Implements are plugged into a field machine at one place on its rear wall. Design the piece that holds the connectors. Positions are from its centre, x across and z up.

- The wall has a window 140 mm wide and 270 mm high, with screw points at x = ±80, z = ±150 for 4.8 mm tapping screws.
- Multipole plug at (0, 100): its insert is 66 x 26 mm, with two 4.8 mm tapping screws at x = ±52.
- Two round sockets at (±42, -10): barrel 25 mm, with 4.8 mm tapping screws 28 mm above and below.
- Two hydraulic couplers at (±42, -105): M20 x 1.5 thread, clamped by a nut from behind.
- Plugged and unplugged by hand in dust, rain and oil.
- Build rate: 25 a year.

Hands, plugs and spanners rub this piece all season, so it is bare stainless steel 304: there is no paint to chip. One laser cut from 2 mm sheet gives every opening in its true place.

The outline is 190 x 330 mm. It laps the window by 25 mm at the sides and 30 mm at top and bottom, and puts the four 5.5 mm screw holes 15 mm from the edges.

The plug's opening is 70 x 30 mm, 2 mm clear of its insert on every side. The sockets get 26 mm holes and the couplers 20.5 mm, which their nuts clamp. The connectors' own screws cut into 3.8 mm pilot holes, so they need no nuts. The outer edges are broken by 0.3 mm.

The part in CadQuery (millimetres):

```python
"""Connection panel, drawn flat about its centre: x runs across, y is the brief's z, and the back lies against the wall on z = 0."""

import cadquery as cq

TAPPING_PILOT = 3.8
EDGE_BREAK = 0.3  # brushed on the cut edges that hands meet, where the piece is too large for the tumbler
PANEL = (190, 330, 2)
PANEL_SCREWS = [(x, z) for x in (-80, 80) for z in (-150, 150)]
PANEL_PLUG_Z, PANEL_SOCKET_Z, PANEL_COUPLER_Z, PANEL_PITCH = 100, -10, -105, 84
SOCKET_SCREWS, PLUG_SCREWS = [(0, -28), (0, 28)], [(-52, 0), (52, 0)]

columns = (-PANEL_PITCH / 2, PANEL_PITCH / 2)

plug_opening = (
    cq.Workplane("XY")
    .center(0, PANEL_PLUG_Z)
    .rect(70, 30)
    .extrude(PANEL[2])
    .edges("|Z")
    .fillet(3)
)

# Chamfers the outline and the plug's cut-out on both faces; round holes stay square.
panel = (
    cq.Workplane("XY")
    .rect(*PANEL[:2])
    .extrude(PANEL[2])
    .edges("|Z")
    .fillet(10)
    .cut(plug_opening)
    .faces("|Z")
    .edges()
    .chamfer(EDGE_BREAK)
)

panel = (
    panel.faces(">Z")
    .workplane(origin=(0, 0, PANEL[2]))
    .pushPoints(PANEL_SCREWS)
    .hole(5.5)
    .pushPoints([(x, PANEL_SOCKET_Z) for x in columns])
    .hole(26)
    .pushPoints([(x, PANEL_COUPLER_Z) for x in columns])
    .hole(20.5)
    .pushPoints(
        [(x + u, PANEL_SOCKET_Z + v) for x in columns for u, v in SOCKET_SCREWS]
        + [(u, PANEL_PLUG_Z) for u, _ in PLUG_SCREWS]
    )
    .hole(TAPPING_PILOT)
)

result = panel
```
